- Purpose: carries the electrical rating of a coolant pump's motor, where a fitter can read it after installation.
- Surface: painted cast iron, round, 48.7 mm in radius at 48.5 mm above the housing's rim and narrowing upward by 2° a side.
- Free area: from 13 to 99 mm above the rim, and 45° to either side of the middle.
- Surroundings: warm housing, splashes of water-based coolant, wiping with rags.
- No load and no motion.
- Quantity: 6,000 a year.

The surface is curved and slightly conical, so a rigid plate would need forming and drilling. A 0.2 mm polyester film with adhesive bends to the wall by hand and stands up to coolant and wiping.

I make it 48.5 mm high and wrap it over 70°, which is 48.7 × 1.22 = 59.5 mm along the curve. That leaves 10° free at each side, so its ends stay on the plain round wall. It starts 48.5 mm above the rim and ends at 97 mm, just below the top of the plain wall. The outline is a plain rectangle, cut on a steel-rule die.

CAD program (FreeCAD, mm):

```python
"""Rating label. The origin is the middle of its lower edge, on the glued face; z = 0 lies 48.5 mm above the housing's rim, and +x points away from the wall."""

from math import radians, tan

import FreeCAD as App
import Part
from FreeCAD import Vector

BAND_H = 12
HOUSING_D = 100
HOUSING_DRAFT = 2
LABEL_Z, LABEL_H, LABEL_ARC, LABEL_T = 48.5, 48.5, 70, 0.2


def lean(length, angle):
    return length * tan(radians(angle))


def housing_r(z):
    return HOUSING_D / 2 - lean(z - BAND_H, HOUSING_DRAFT)


r = housing_r(LABEL_Z)
centre = Vector(-r, 0, 0)
axis = Vector(0, 0, 1)

outer = Part.makeCylinder(r + LABEL_T, LABEL_H, centre, axis, LABEL_ARC)
inner = Part.makeCylinder(r, LABEL_H, centre, axis)
label = outer.cut(inner).removeSplitter()
label.rotate(centre, axis, -LABEL_ARC / 2)

result = label
Part.show(result)
```
